Three pistons stand one behind the other in an air cylinder that releases a spindle's tool. This is the design of the rear two.

- Datum: the wall behind the piston, where it rests when the air is off. Bore 55 mm, stroke 6 mm forward. From 10 mm ahead of the datum the bore widens to 56 mm, where it is vented; the piston's O-ring must stay behind that.
- The wall ahead lies from 12 to 16 mm. It has a 14 mm hole with an O-ring in it, through which this piston must push the next one.
- The next piston's contact face is flat, 17 mm ahead of the datum, with a hole of up to 8 mm in its centre.
- Air at 6 bar enters only behind the rearmost piston. Each piston must feed the chamber ahead of the next wall, and must start from rest without sticking to its own.
- Thrust on to the next piston: up to 2.7 kN.
- 3,000 a year.

The stroke and the wall ahead leave 6 mm for the disc, and the next piston's face sets the stem at 11 mm. Disc and stem are one turned piece of aluminium 6061, light to move and free of joints.

The disc is 54.8 mm across. Its groove holds a 2 mm O-ring, squeezed 0.25 mm, enough to seal and still slide. The stem is 13.85 mm, with a tapered end that enters the wall's O-ring without cutting it.

Air passes through a 4 mm bore in the stem. Pressed flat on the next piston, the stem would shut that air in, so a slot 3 mm wide and 1 mm deep across its end lets it out into the chamber. A 1 mm dish, 46 mm across, in the rear face gives air a surface to push on at rest.

Beside the slot and the next piston's hole, about 68 mm² of the stem's end carries 2.7 kN: 40 MPa.

The part in CadQuery (millimetres):

```python
"""Piston. z = 0 is the disc's front face and forward is -Z; the rear face, at z = 6, rests on the datum wall."""

import cadquery as cq

EDGE, LEAD_IN = 0.3, 1.5  # broken edges; length of lead-in cones
GROOVE_W = 2.8
BORE_D = 55
STAGE_L = 16
PISTON_L = 6
DISH = 1
STEM_D = 14
PISTON_SEAL_D = 51.5
PISTON_SEAL_AT = 3.5
STEM_L = STAGE_L - PISTON_L + DISH
STEM_BORE = 4
STEM_SLOT = 3
DISH_D = 46

d = BORE_D - 0.2
stem_d = STEM_D - 0.15

stem = (
    cq.Workplane("XZ")
    .polyline([
        (0, -STEM_L),
        (stem_d / 2 - 0.4, -STEM_L),
        (stem_d / 2, LEAD_IN - STEM_L),
        (stem_d / 2, 0),
        (0, 0),
    ])
    .close()
    .revolve(360, (0, 0), (0, 1))
)

groove = (
    cq.Workplane("XY", origin=(0, 0, PISTON_SEAL_AT - GROOVE_W / 2))
    .circle(BORE_D / 2)
    .circle(PISTON_SEAL_D / 2)
    .extrude(GROOVE_W)
)

slot = cq.Workplane("XY", origin=(0, 0, -STEM_L)).box(2 * STEM_D, STEM_SLOT, 2 * DISH)

result = (
    cq.Workplane("XY")
    .circle(d / 2)
    .extrude(PISTON_L)
    .faces("|Z")
    .edges()
    .chamfer(EDGE)
    .union(stem)
    .faces(">Z")
    .workplane(origin=(0, 0, PISTON_L))
    .cboreHole(STEM_BORE, DISH_D, DISH)  # the dish lets air behind the piston at rest
    .cut(groove)
    .cut(slot)  # feeds the stage ahead
)
```
